Four identical covers a year, one for each cell of a tablet dispenser, set at 21 mm pitch. Each is opened by finger, stays shut by itself, and can be locked.

Datum: the hinge axis at the cover's middle. The rod is 1.8 mm; the gap for the knuckle is 16.6 mm wide with a 2.3 mm radius, and its underside runs on forward into the cell, rising 10°. The cell's rim is 0.4 mm below the axis. Its opening is 19.6 mm wide and runs from 3.2 to 21.2 mm in front; the outer face is at 22.6 mm. The front wall leans 15° toward the hinge on its way down, and can take a small notch for a catch.

Behind the axis, a sliding tooth locks the cover. It comes from the near side, behind a ramp that tips an open cover shut, and stops 2.1 to 5.0 mm to the far side of the middle. Its flat top passes 2.2 mm below the axis and rises 10° to the rear. There is a 6.9 mm radius free for whatever it catches; next to that, on the near side, the bar that carries the tooth is hollowed to only a 4 mm radius. Locked, the cover must bear 20 N of prying at its lip.

The lock wants a lever behind the hinge, so each lid is a rocker: plate in front, tail behind. It is sintered in food-contact PA12, which gives hinge, snap and tail in one piece.

The plate is 20.4 mm wide, 0.6 mm clear of its neighbour, and its lip stands 1 mm past the box for a fingernail. Prying with 20 N at 23.6 mm puts about 80 N on the tail. The tail is 6.5 mm wide and reaches 6.6 mm. If only that width of knuckle works around the 2 mm bore, it sees 31 MPa, against a yield of about 45. A shoulder widens the tail's root, and a wedge under the plate strengthens it where it leaves the knuckle.

A 1 mm chamfer under the tail's near side lets the tooth slide in. A 3 mm skirt keeps tablets inside. Slits free its front as a 12 mm tongue, whose barb snaps into the wall.

The part in CadQuery (millimetres):

```python
"""Lid. Its origin is on the hinge rod."""

from math import cos, radians, sin, sqrt, tan
import cadquery as cq

PLAY = 0.3
ROD_X = -50
ROD_Z = 347
ROD_HOLE = 2
LID_T = 2.4
LID_W = 20.4
LID_R = 2.5
LID_EDGE = 0.8
LID_LIP = 1
LID_BACK = 2.8
KNUCKLE_R = 2
KNUCKLE_W = 16
RIM_Z = ROD_Z + KNUCKLE_R - LID_T
CELL_PITCH = 21
CELL_D = 18
CELL_BACK = ROD_X - 3.2
PILL_WALL = 1.4
SCOOP_LEAN = 15
CELL_R = 2
CELL_W, CELL_FRONT = CELL_PITCH - PILL_WALL, CELL_BACK - CELL_D
PILL_FRONT = CELL_FRONT - PILL_WALL
SKIRT_H, SKIRT_T, SKIRT_IN, SKIRT_L = 3, 1.2, 1.1, 12  # a skirt under each lid keeps the tablets in
SKIRT_W = CELL_W - 4 * PLAY  # it enters the cell at either end of the lid's end play
TONGUE_Y = (-7, 5)
TONGUE_GAP = 0.5
BARB = 0.5
BARB_W = 3
BARB_UNDER = 1
TAIL_R, TAIL_W, TAIL_RISE, TAIL_GAP = 6.6, 6.5, 10, 0.2
TAIL_LEAD = 1  # a lead-in under the tail's near side lets the ramp pick up a lid that lies wide open
TAIL_Y = KNUCKLE_W / 2 - TAIL_W  # its near side, from the lid's middle
SHOULDER_R, SHOULDER_W, SHOULDER_BLEND = 3.5, 3, 0.6  # a shoulder widens the tail's root, and turns inside the bar's hollow
HAUNCH_RISE = 10  # a haunch runs from the knuckle up into the lid's underside


def across(y):
    """A workplane for x and z, at that y; it extrudes toward the near side, which is -y."""
    return cq.Workplane("XZ", origin=(0, y, 0))


def barb(plane):
    """A lid's barb, about the hinge rod: it reaches into the notch in the cell's front wall, with both flanks at 45 degrees."""
    root, z = CELL_FRONT + SKIRT_IN - ROD_X, RIM_Z - ROD_Z - BARB_UNDER - BARB - TAIL_GAP
    tip = CELL_FRONT - ROD_X + BARB_UNDER * tan(radians(SCOOP_LEAN)) - BARB
    return plane.polyline([(tip, z), (root, z - root + tip), (root, z + root - tip)]).close()


def haunch(plane):
    """The wedge under a lid, about the hinge rod: it leaves the knuckle along a tangent."""
    rise, under = radians(HAUNCH_RISE), RIM_Z - ROD_Z
    x, z = -KNUCKLE_R * sin(rise), -KNUCKLE_R * cos(rise)
    return plane.polyline([(x, z), (x, under), (x - (under - z) / tan(rise), under)]).close()


def tail_section(plane, reach):
    """A lid's tail or its shoulder, about the hinge rod: it tapers from the knuckle."""
    rise, run = radians(TAIL_RISE), sqrt(reach**2 - KNUCKLE_R**2)
    return (
        plane.moveTo(0, KNUCKLE_R)
        .lineTo(0, -KNUCKLE_R)
        .lineTo(KNUCKLE_R * tan(rise / 2), -KNUCKLE_R)
        .lineTo(run * cos(rise) + KNUCKLE_R * sin(rise), run * sin(rise) - KNUCKLE_R * cos(rise))
        .threePointArc((reach, 0), (run, KNUCKLE_R))
        .close()
    )


def tail():
    """A lid's tail with its lead-in and its shoulder, about the hinge rod."""
    lever = tail_section(across(TAIL_Y), TAIL_R).extrude(-TAIL_W)
    lever = (
        lever.faces("<Y")
        .edges()
        .filter(lambda e: e.Length() > SHOULDER_R)
        .edges("<Z")
        .chamfer(TAIL_LEAD)
    )
    shoulder = tail_section(across(TAIL_Y - SHOULDER_W), SHOULDER_R).extrude(-SHOULDER_W - TAIL_LEAD)
    # the curved corner where the shoulder meets the tail's near side and its lead-in
    corner = cq.selectors.BoxSelector(
        (KNUCKLE_R, TAIL_Y - 0.5, -KNUCKLE_R - 1),
        (SHOULDER_R + 0.5, TAIL_Y + TAIL_LEAD + 0.5, KNUCKLE_R + 1),
    )
    return lever.union(shoulder).edges("not %LINE").edges(corner).fillet(SHOULDER_BLEND)


front, back, under, skirt = PILL_FRONT - LID_LIP - ROD_X, -LID_BACK, KNUCKLE_R - LID_T, CELL_FRONT + SKIRT_IN - ROD_X
root, tip = TONGUE_Y

lid = (
    cq.Workplane("XY", origin=(front, 0, under))
    .box(back - front, LID_W, LID_T, centered=(False, True, False))
    .edges("|Z and <X")
    .fillet(LID_R)
    .faces(">Z")
    .edges("not >X")
    .fillet(LID_EDGE)
)
lid = (
    lid.union(
        cq.Workplane("XY", origin=(back, 0, under))
        .box(LID_BACK, KNUCKLE_W, LID_T, centered=(False, True, False))
    )
    .union(across(0).circle(KNUCKLE_R).extrude(KNUCKLE_W / 2, both=True))
    .union(haunch(across(0)).extrude(KNUCKLE_W / 2, both=True))
    .union(tail())
    .cut(across(0).circle(ROD_HOLE / 2).extrude(KNUCKLE_W / 2, both=True))
)
lid = (
    lid.edges("%CIRCLE")
    .filter(lambda e: abs(e.radius() - ROD_HOLE / 2) < 0.01)
    .chamfer(PLAY / 2)
)

ring = (
    cq.Workplane("XY", origin=(skirt, 0, under - SKIRT_H))
    .box(SKIRT_L, SKIRT_W, SKIRT_H, centered=(False, True, False))
    .edges("|Z and <X")
    .fillet(CELL_R)
    .cut(
        cq.Workplane("XY", origin=(skirt + SKIRT_T, 0, under - SKIRT_H))
        .box(SKIRT_L, SKIRT_W - 2 * SKIRT_T, SKIRT_H, centered=(False, True, False))
    )
)
lid = lid.union(ring).union(barb(across(tip)).extrude(BARB_W))

# slits set the tongue free
lid = lid.cut(
    cq.Workplane("XY", origin=(skirt, root, under - TONGUE_GAP))
    .box(2 * SKIRT_T, tip - root, TONGUE_GAP, centered=(True, False, False))
).cut(
    cq.Workplane("XY", origin=(skirt, tip, under - SKIRT_H))
    .box(2 * SKIRT_T, TONGUE_GAP, SKIRT_H, centered=(True, False, False))
)

result = lid
```
